- Joins two upright tubes of different size in a garden bell stand, on one axis.
- Below: a post, 76.2 mm outside and 66.7 mm inside, welded to the disc's underside from outside.
- Through the middle: a neck tube, 50.8 mm outside, ending 5.2 mm below the disc and welded to it from below before the post is fitted.
- Load from above: 90 N of weight, and 11 Nm of bending as the bell swings.
- It shows all round as an ornamental collar with a pierced rim, up to 150 mm across. The piercing must not let rain into the post.
- Outdoors, 24 a year.

This is a flat ring of mild steel, laser-cut from 4.76 mm plate, so the ornament costs no extra operation. The centre hole is 51.2 mm, which lets the neck slide through with 0.4 mm of play.

Between neck and post bore the plate spans only about 8 mm. The 11 Nm spread round the neck gives some 5 N per mm of edge, and a bending stress near 11 MPa.

At 140 mm across it stands out 32 mm from the post, enough for a torch underneath. Six 9 mm holes sit on a 115 mm circle. Their inner edges are 15 mm outside the post, clear of its weld and of its bore, and 8 mm of plate is left to the rim.

The model, in OpenSCAD:

```openscad
// Lower disc.

$fn = 256;

disc_t = 4.76;
lower_d = 140;
disc_circle = 115;
disc_hole = 9;
disc_count = 6;
neck_d = 50.8;
neck_play = 0.4;

linear_extrude(disc_t)
    difference() {
        circle(d = lower_d);
        circle(d = neck_d + neck_play);
        for (i = [0 : disc_count - 1])
            rotate(-90 + i * 360 / disc_count)
                translate([disc_circle / 2, 0])
                    circle(d = disc_hole);
    }
```
